Once forty rollers have been fed into a crossed roller bearing, the opening in its inner ring must be closed, and the raceway must carry on across it.

Positions are from the notch floor, at a point 37.5 mm from the bearing's axis:
- Notch: 12 mm wide, sides parallel to the radius through that point, 5.5 deep to the ring's rear face. It cuts right through from the 64.2 mm bore to the 89 mm rim.
- In the floor: an M3 thread at the point itself, 6.5 deep, and two 2 mm dowels standing 3 mm high, 3 mm toward the axis and 4 mm to each side.
- Rollers: 6 mm, on a 90 mm circle, their plane level with the floor, bearing on a 45° flank.
- Notch and piece may be out of line by 0.06 mm; no hand fitting.
- A diaphragm flexes 1 mm behind the ring.
- Bearing load 2,500 N; 10,000 a year.

Rollers pass over this piece under load, so it needs the hardness of a raceway: 100Cr6 at 60 HRC. It is milled from flat bar, hardened, then pinned and screwed into its own ring and ground with it, which brings the two flanks flush.

Only the dowels may place it. The plug is therefore 11.85 mm wide in the 12 mm notch, 0.075 clear on each side, more than the 0.06 by which the two can be out of line. The dowel holes are reamed 3.3 deep for pins that stand 3 high. The plug is pushed inward against its pins both for grinding and after loading, as the rollers push it, so play in the holes can't shift the flank.

It is 5.5 thick, level with the ring's rear face. The M3 head sits in a counterbore 6 across and 3.1 deep, so nothing reaches toward the diaphragm, and 2.4 mm of steel stays under the head. Bore, rim and raceway flank follow the ring's own section.

CAD program (FreeCAD, mm):

```python
"""Loading plug. About its screw, with the face that seats in the notch at z = 0. It is ground with its own ring, pinned and screwed into it, so its flank lies flush."""

from math import radians, sqrt, tan

import FreeCAD as App
import Part
from FreeCAD import Vector

EDGE = 0.5  # chamfer of outer edges
LEAD = 0.3  # lead-in of pilots and seats
HOLE_EDGE = 0.2  # chamfer of holes and thin rings
M3 = dict(d=3, pitch=0.5, drill=2.5, clear=3.4, head=5.5, high=3, key=2.5)
DRILL_POINT = 140
SPLINE_D, SPLINE_T = 88, 9.5
SPIGOT_D = 67
ROLLER_D = 6
ROLLER_CIRCLE = 90
RACE_AT = 23  # the rollers' plane behind the output face
PRELOAD = 0.002  # the raceway is this much smaller than the rollers: 0.006 on the diameter, about 100 N on each
RACE_HALF = (ROLLER_D - PRELOAD) / sqrt(2)  # half the diagonal of the square raceway
RELIEF_W, RELIEF = 0.9, 0.3
INNER_W, INNER_BORE, PILOT_DEPTH = 19, 64.2, 6
LAND_D, TRACK_L = 89, 8  # behind the seal's track the rim rises, so that 4.6 of each roller bears on both rings
PLUG_W = 12
PLUG_R = 37.5
PLUG_PLAY = 0.15  # off the plug's width: the dowels alone place it, and its sides stay clear of the milled notch
PLUG_SINK_D, PLUG_SINK = 6, 3.1
PIN_D = 2
PIN_DRILL, PIN_DRILLED, PIN_REAMED = 1.9, 4, 3.3  # in ring and plug alike
PINS = [(-3, -4), (-3, 4)]  # outward and sideways from the plug's screw
PLUG_T = SPLINE_T + INNER_W - RACE_AT


def turned(points):
    """The solid of revolution about z with this section of (radius, z) points."""
    section = [Vector(r, 0, z) for r, z in points]
    face = Part.Face(Part.makePolygon(section + section[:1]))
    return face.revolve(Vector(0, 0, 0), Vector(0, 0, 1), 360)


def vee(side, land_r, z):
    """Section of a V raceway with its root relief, from the front: side is 1 in the outer ring, -1 in the inner."""
    root = ROLLER_CIRCLE / 2 + side * RACE_HALF
    mouth, neck = abs(root - land_r), RELIEF_W / 2
    half = [(land_r, mouth), (root - side * neck, neck), (root + side * RELIEF, neck)]
    return [(r, z + h) for r, h in half] + [(r, z - h) for r, h in reversed(half)]


def blind_hole(d, depth, drill, drilled):
    """A blind hole below z = 0, tapped or reamed to d, with its chamfer and the drill's point."""
    r, core = d / 2, drill / 2
    point = core / tan(radians(DRILL_POINT / 2))
    return turned([(0, 0), (0, -drilled - point), (core, -drilled), (core, -depth), (r, -depth), (r, -HOLE_EDGE), (r + HOLE_EDGE, 0)])


def inner_ring_blank():
    """The inner ring as turned and ground; the loading plug carries on its shape."""
    track, land, pilot, bore = SPLINE_D / 2, LAND_D / 2, SPIGOT_D / 2, INNER_BORE / 2
    return turned([
        (track, -EDGE), (track - EDGE, 0),
        (pilot + LEAD, 0), (pilot, -LEAD),
        (pilot, -PILOT_DEPTH), (bore, bore - pilot - PILOT_DEPTH),
        (bore, EDGE - INNER_W), (bore + EDGE, -INNER_W),
        (land - EDGE, -INNER_W), (land, EDGE - INNER_W),
        *reversed(vee(-1, land, SPLINE_T - RACE_AT)),
        (land, track - land - TRACK_L), (track, -TRACK_L),
    ])


# For the grinding and again after the loading it is screwed down while pushed inward against its dowels, as the rollers push it: their play can't shift the flank.
# The edges of the two joints are stoned 0.005 low over 0.5 and drawn sharp
ring, pin_hole = inner_ring_blank(), blind_hole(PIN_D, PIN_REAMED, PIN_DRILL, PIN_DRILLED)
width = PLUG_W - PLUG_PLAY
plug = Part.makeBox(2 * PLUG_W, width, PLUG_T, Vector(-PLUG_W, -width / 2, -PLUG_T))
top_sides = [e for e in plug.Edges if abs(e.CenterOfMass.x) < 0.01 and e.CenterOfMass.z > -0.01]
top_sides = [e for e in top_sides if abs(e.CenterOfMass.y) > width / 2 - 0.01]
plug = plug.makeChamfer(LEAD, top_sides)

# The half turn keeps the ring's seam out of the plug
ring.Placement = App.Placement(Vector(-PLUG_R, 0, INNER_W - PLUG_T), App.Rotation(Vector(0, 0, 1), 180))
plug = plug.common(ring)

for x, y in PINS:
    plug = plug.cut(pin_hole.translated(Vector(x, y, 0)))

bottom = Vector(0, 0, -PLUG_T)
plug = plug.cut(Part.makeCylinder(M3["clear"] / 2, PLUG_T, bottom))
plug = plug.cut(Part.makeCylinder(PLUG_SINK_D / 2, PLUG_SINK, bottom))

result = plug
Part.show(result)
```
